This part closes the floor of a load lock and carries a wafer robot: arm above in vacuum, drives below in air. Heights run down from its vacuum face, radii from the robot's axis.

- Chamber: it drops from above into a 212.5 mm opening and rests on the floor round it. An O-ring of 3.53 mm cord lies in a rebate there, 2.7 mm deep.
- Eight 1/4-20 screws on a 238 mm circle hold it; the arm passes just above them. A 3 mm dowel at 121 mm radius, midway between two screws, stands 4 mm out of the seat.
- The fixed shaft seats from below at 36.2 mm, with a 55.95 mm spigot sealed by an O-ring at 28 to 31.3 mm, and six M5 screws at 37.5 mm radius.
- A 58 mm collar turns on the axis, down to 12 mm. Its radial set screws, at 7 mm, need a key. The arm's foot turns with it and dips 0.5 mm below the face, out to 61 mm radius; a pivot screw under it, at 48 mm radius, reaches down to 6.3 mm.
- Load: 1 bar from below. No leak path.
- Mass under 2.5 kg; 300 a year.

One bar over the seal lifts the flange with about 3.6 kN, 450 N a screw. Stiffness and tightness matter more than strength, and the mass limit rules out steel: this shape in 6061 weighs 2.2 kg, in stainless 6.5.

It is turned from a sawn disc, with the seal face, step and bore in one chucking so that they run true. The 254 mm rim is 10.2 mm thick. Counterbores 6.5 mm deep sink the screw heads and leave 3.7 mm under them. The 212 mm step has 0.25 mm of play all round in the opening. The dowel's hole lies on the vacuum side of the O-ring and is 7 mm deep for 6 mm of dowel. Left blind, it would shut in air behind a plain dowel, to seep out under vacuum. So a 1.5 mm vent runs on through the remaining 3.2 mm to the vacuum face. Both its ends are on the vacuum side, so it passes no seal, and a plain dowel will do.

A recess of 196 mm, 19 mm deep, takes out 1.4 kg. It also lets the collar turn below the face, with 69 mm beside it for the key. The remaining floor is 17.2 mm thick, so the M5 holes, drilled 12.4 mm deep, stay blind. The 56 mm bore has a 20 degree lead-in at its lower end, so the spigot's O-ring enters without being cut.

The part in CadQuery (millimetres):

```python
"""Base flange, drawn upside down: z runs from the vacuum face, at 0, toward the air side."""

from math import radians, tan
import cadquery as cq

PITCH = {2.5: 0.45, 3: 0.5, 4: 0.7, 5: 0.8}
TIGHT = 0.02
DOWEL_D, DOWEL_L = 3, 10
DOWEL_TIGHT = DOWEL_D - TIGHT
LEAD_IN = 0.3
EDGE = 0.3
RIM_D, RIM_T = 254, 10.2
PAN_D, PAN_Z = 212, 36.2
RECESS_D, RECESS_Z = 196, 19
SPIGOT_D = 56
SPIGOT_LEAD = 0.8
CHAMBER_HOLE_D, CHAMBER_HOLES = 6.8, (119, 22.5, 360, 8)  # for 1/4-20 screws
CHAMBER_SINK = (11, 6.5)  # the arm passes over the screws' heads
CHAMBER_PIN, CHAMBER_PIN_OUT = (-121, 0), 4
CHAMBER_VENT_D = 1.5  # from behind the dowel to the vacuum face, so that no air is shut in
BOSS_SCREWS = (37.5, 0, 360, 6)
BOSS_D, BOSS_DEPTH = 5, 10

# Corners (radius, z) of the turned blank's outside and inside, with the edges broken.
outside = [
    (RIM_D / 2 - EDGE, 0),
    (RIM_D / 2, EDGE),
    (RIM_D / 2, RIM_T - EDGE),
    (RIM_D / 2 - EDGE, RIM_T),
    (PAN_D / 2 + 0.8, RIM_T),
    (PAN_D / 2 + 0.8, RIM_T + 0.6),
    (PAN_D / 2, RIM_T + 0.6),
    (PAN_D / 2, PAN_Z - EDGE),
    (PAN_D / 2 - EDGE, PAN_Z),
]
inside = [
    (RECESS_D / 2 + EDGE, 0),
    (RECESS_D / 2, EDGE),
    (RECESS_D / 2, RECESS_Z),
    (SPIGOT_D / 2 + EDGE, RECESS_Z),
    (SPIGOT_D / 2, RECESS_Z + EDGE),
    (SPIGOT_D / 2, PAN_Z - SPIGOT_LEAD / tan(radians(20))),
    (SPIGOT_D / 2 + SPIGOT_LEAD, PAN_Z),
]

vacuum_face = cq.Workplane(cq.Plane(origin=(0, 0, 0), xDir=(1, 0, 0), normal=(0, 0, -1)))
rim_face = cq.Workplane("XY", origin=(0, 0, RIM_T))
pan_face = cq.Workplane("XY", origin=(0, 0, PAN_Z))

part = cq.Workplane("XZ").polyline(outside + inside[::-1]).close().revolve(360, (0, 0), (0, 1))

# Chamber screws
part = (
    part.copyWorkplane(rim_face)
    .polarArray(*CHAMBER_HOLES)
    .cskHole(CHAMBER_HOLE_D, CHAMBER_HOLE_D + 2 * LEAD_IN, 90)
)
sink_d, sink_depth = CHAMBER_SINK
part = (
    part.copyWorkplane(vacuum_face)
    .polarArray(*CHAMBER_HOLES)
    .cskHole(sink_d, sink_d + 2 * LEAD_IN, 90, depth=sink_depth)
)

# Chamber dowel and its vent
part = (
    part.copyWorkplane(rim_face)
    .pushPoints([CHAMBER_PIN])
    .cskHole(DOWEL_TIGHT, DOWEL_TIGHT + 2 * LEAD_IN, 90, depth=DOWEL_L - CHAMBER_PIN_OUT + 1)
)
part = part.copyWorkplane(rim_face).pushPoints([CHAMBER_PIN]).hole(CHAMBER_VENT_D)

# Tapped holes for the boss
part = part.copyWorkplane(pan_face).polarArray(*BOSS_SCREWS).hole(BOSS_D, BOSS_DEPTH)
part = (
    part.copyWorkplane(pan_face)
    .polarArray(*BOSS_SCREWS)
    .hole(round(BOSS_D - PITCH[BOSS_D], 2), BOSS_DEPTH + 3 * PITCH[BOSS_D])
)

result = part
```
